We need the right side of a tablet charging cart. It closes four tiers and carries four doors, one above another.

Heights are from the wall's foot on the base. The top rests on the wall at 1,051 mm. Shelf tops are at 263, 525 and 787; their side flanges are 15 deep, with 3.2 mm pilot holes 9 below the top, 80 and 345 behind the cart's front. The cart is 375 deep, and a 1.2 mm back panel closes it flush.

Door centres are at 132, 394, 656 and 918. Each door has hinges 64 above and below its centre. A hinge has two M4 studs, 37 apart, 23 in from the wall's outer face. The door's edge is 36.5 in from that face and reaches 18 behind the front. A door weighs 1.5 kg.

The base has a locating slot, 8.3 x 1.5, 43 in and 21 behind the front. Fans opposite draw room air through this wall across each tier. Children use the cart indoors.

The wall must be a side panel, a door post and an air inlet. One sheet of 1.2 mm DC01 does all three. It is turret punched, folded, welded in and powder coated.

The front edge folds into a post 35 mm wide, which puts the hinge studs in its front face. The post ends in a step 12 mm wide, 20.5 mm behind the front. That clears the shut door by 2.5 mm and covers the gap at its edge.

At the rear, a 15 mm flange lies one sheet thickness in, so the back panel can be spot welded over it and end flush.

Each tier gets 45 round vents of 5 mm, about 880 mm² in all. They are too small for a finger. Pilot holes match those in the shelf flanges, so pins hold the shelves in place for welding. A tab 8 mm wide and 6 mm long drops into the base's slot and sets the post's position.

The model, in CadQuery:

```python
"""Right wall, where it stands in the cart: x from the cart's left side, y from its front, z from the ground. The wall's foot is at z = 178."""

import cadquery as cq

T, BEND_R = 1.2, 1.2
H = T / 2  # from a face to the middle of the sheet
LAP = 15  # flanges that are spot welded
M4_CLEAR = 4.5
WIDTH, DEPTH, HEIGHT = 560, 375, 1245
CASTER_H = 151
BASE_H = 27
TOP_H = 16
FLOOR = CASTER_H + BASE_H
WALL_H = HEIGHT - TOP_H - FLOOR
TIERS, TIER = 4, 262
POST_X, HINGE_X = 75, 525  # the sides of the door opening
STOP_Y, STOP_LEFT, STOP_RIGHT = 20.5, 13, 12  # the steps behind the doors' edges: place from the front, widths at left and right
SHELF_Z = [441 + TIER * k for k in range(TIERS - 1)]
TAB_W = 8
TAB_L = 6
PILOT_D, PILOT_Y, PILOT_DROP = 3.2, (80, 345), 9  # holes that pin a shelf to its walls for welding
VENT_D, VENT_PITCH, VENT_COUNT = 5, (31, 39), (9, 5)
VENT_Z = [300 + TIER * k for k in range(TIERS)]
DOOR_H = 260
DOOR_Z = [FLOOR + 2 + DOOR_H / 2 + TIER * k for k in range(TIERS)]
HINGE_Z, HINGE_STUD_X, HINGE_STUD_Z = (-64, 64), 12, (-18.5, 18.5)


def grid(pitch, count=(2, 2), at=(0, 0)):
    """The points of a rectangular pattern about its middle."""
    return [
        (at[0] + (i - (count[0] - 1) / 2) * pitch[0], at[1] + (j - (count[1] - 1) / 2) * pitch[1])
        for i in range(count[0])
        for j in range(count[1])
    ]


def folded(*corners, t=T, r=BEND_R):
    """The section of a folded sheet, from the corners of its middle line."""
    points = [cq.Vector(*p) for p in corners]
    normals = [cq.Vector(0, 0, 1).cross(b - a).normalized() for a, b in zip(points, points[1:])]
    steps = [(a + b) * (t / 2 / (1 + a.dot(b))) for a, b in zip(normals[:1] + normals, normals + normals[-1:])]
    outline = [p - step for p, step in zip(points, steps)] + [p + step for p, step in zip(points, steps)][::-1]
    section = cq.Sketch().polygon(outline + outline[:1])
    for p, step, a, b in zip(points[1:], steps[1:], normals, normals[1:]):
        inward = step if a.cross(b).z > 0 else step * -1
        for corner, radius in ((p + inward, r), (p - inward, r + t)):
            nearest = cq.selectors.NearestToPointSelector(corner.toTuple())
            section = section.vertices(nearest).fillet(radius).reset()
    return section


HINGE_STUDS = [z + dz for z in HINGE_Z for dz in HINGE_STUD_Z]
PILOTS = [(y, z - PILOT_DROP) for y in PILOT_Y for z in SHELF_Z]
STOP_TABS = [(x, STOP_Y + H) for x in (POST_X + STOP_LEFT - TAB_W / 2, HINGE_X - STOP_RIGHT + TAB_W / 2)]

x, y = WIDTH - H, DEPTH - T - H
section = folded(
    (x - LAP, y), (x, y), (x, H), (HINGE_X + H, H), (HINGE_X + H, STOP_Y + H), (HINGE_X - STOP_RIGHT, STOP_Y + H)
)
wall = cq.Workplane("XY", origin=(0, 0, FLOOR)).placeSketch(section).extrude(WALL_H)

tab = cq.Workplane("XY", origin=(*STOP_TABS[1], FLOOR - TAB_L)).box(TAB_W, T, TAB_L, centered=(True, True, False))

side_holes = (
    cq.Workplane("YZ", origin=(WIDTH, 0, 0))
    .pushPoints([p for z in VENT_Z for p in grid(VENT_PITCH, VENT_COUNT, (DEPTH / 2, z))])
    .circle(VENT_D / 2)
    .pushPoints(PILOTS)
    .circle(PILOT_D / 2)
    .extrude(-T)
)

hinge_holes = (
    cq.Workplane("XZ")
    .pushPoints([(HINGE_X + HINGE_STUD_X, z + dz) for z in DOOR_Z for dz in HINGE_STUDS])
    .circle(M4_CLEAR / 2)
    .extrude(-T)
)

result = wall.union(tab).cut(side_holes).cut(hinge_holes)
```
